Inside each end of a vacuum interrupter, the edge where the metal cap is brazed to the ceramic tube must be screened from the field of a 75 kV impulse and from metal vapour. Measured inward from the inner face of the cap's crown, which has a 30 mm central hole, that joint lies at 12.8 mm, the cap is 61.6 mm wide inside, the ceramic 68 mm, and a floating shield begins at 56 mm. At one end a bellows of 44 mm outside and 32 mm inside diameter is welded to the part and moves inside it; all of it goes through a vacuum brazing furnace and must then stay gas-free for life, and 9,000 are needed a year.

A cup does this: a flat ring on the cap's crown, and a wall that reaches past the joint. At 24 mm high it covers the joint by 11 mm, and still leaves 32 mm to the floating shield.

The outside diameter is 58 mm. That keeps it 1.8 mm off the cap and leaves over 6 mm round the bellows. The hole is 30 mm like the cap's, so one pilot or furnace jig centres both, and the ring has room for the bellows' weld between 32 and 44 mm.

304L stands the furnace, gives off little gas and welds to a stainless bellows. The sheet is 0.61 mm. The blank is about 95 mm wide, so the draw ratio is 95 / 58 = 1.6, which one draw can make. An inside radius of two thicknesses helps the metal flow and rounds the corner. Polishing then removes the scratches at which a discharge could start.

The rim is free of burrs and fully rounded, with a radius of 0.3 mm, half the sheet's thickness. Cut square, it would point two sharp edges at the floating shield, where the field is strongest and a 75 kV impulse could start a discharge; polishing away scratches wouldn't cure that. The rounding is done after trimming and before polishing.

The model, in CadQuery:

```python
"""End shield."""

import cadquery as cq

T_SCREEN = 0.61
CAP_HOLE = 30
END_SHIELD = 29, 24, T_SCREEN
RIM_RADIUS = 0.3  # half the sheet, so that no sharp edge faces the floating shield


def drawn_cup(radius, height, thickness):
    return (
        cq.Workplane("XY")
        .circle(radius)
        .extrude(height)
        .edges("<Z")
        .fillet(3 * thickness)
        .faces(">Z")
        .shell(-thickness)
        .faces(">Z")
        .edges()
        .fillet(RIM_RADIUS)
    )


def make_end_shield():
    """Its hole is the end cap's: the fixed stem's pilot centres the upper one, the furnace jig the lower."""
    return drawn_cup(*END_SHIELD).faces("<Z").workplane(origin=(0, 0, 0)).hole(CAP_HOLE)


result = make_end_shield()
```
